Three of these blades swing freely under a mower's disc that turns at 3,100 rpm; we need 60,000 a year, plus spares.

Each hangs on a shouldered screw 55 mm from the disc's axis. The shoulder is 6 mm across and 0.9 mm high, and lies between the disc's flat underside and a 9.4 mm screw head. The blade must turn on it without binding.

Together they should cut a circle of 160 mm. The guard's wall begins at a radius of 88 mm. On hitting a stone, a blade must be able to fold right back toward the axis, where other screw heads reach out to 15 mm from the axis. Grass juice and damp act on it all season. Owners replace the blades themselves and will expect long use from each.

Owners want long use, so both long edges are ground, and a blunt blade is turned over for a second life.

The blade is 35 x 18 mm and 0.6 thick, which leaves 0.3 mm of play on the shoulder; the hole is 6.2 mm. It reaches 24.5 mm out from the pivot, so its corner runs at √(79.5² + 9²) = 80 mm, the radius asked for. Folded back, the same end stops 30.5 mm from the axis, clear of the screw heads at 15. The short end behind the pivot has cut corners.

It weighs about 2.4 g and pulls with 0.0024 x 0.063 x 325² = 16 N. That is under 3 MPa beside the hole, so thin sheet is enough.

Grade 420 stainless resists grass juice and still hardens, here to 50 HRC. The blank is pierced and cut in one stroke, hardened, then ground at 20 degrees.

The part in CadQuery (millimetres):

```python
"""Blade. The origin lies on the pivot's axis, 55 mm from the disc's, at the blade's underside; x points away from the disc's axis, z up."""

import math
import cadquery as cq

BLADE_W = 18
BLADE_TIP = 24.5
BLADE_TAIL = 10.5
BLADE_T = 0.6
BLADE_BEVEL = 20
PIVOT_D = 6


def tan(degrees):
    return math.tan(math.radians(degrees))


def across(profile, x0, x1):
    """A side profile (y, z) drawn from x0 to x1."""
    return cq.Workplane("YZ", origin=(x0, 0, 0)).polyline(profile).close().extrude(x1 - x0)


def blade_outline():
    w = BLADE_W / 2
    return [(-BLADE_TAIL, -w + 5), (-BLADE_TAIL + 6, -w), (BLADE_TIP, -w), (BLADE_TIP, w), (-BLADE_TAIL + 6, w), (-BLADE_TAIL, w - 5)]


w, run = BLADE_W / 2, BLADE_T / tan(BLADE_BEVEL)
blade = (
    cq.Workplane("XY")
    .polyline(blade_outline())
    .close()
    .extrude(BLADE_T)
    .edges("|Z")
    .fillet(0.6)
    .faces(">Z")
    .workplane(origin=(0, 0, 0))
    .hole(PIVOT_D + 0.2)
    # Both long edges are ground
    .intersect(across([(-w, 0), (w, 0), (w - run, BLADE_T), (run - w, BLADE_T)], -BLADE_TAIL - 1, BLADE_TIP + 1))
)

result = blade
```
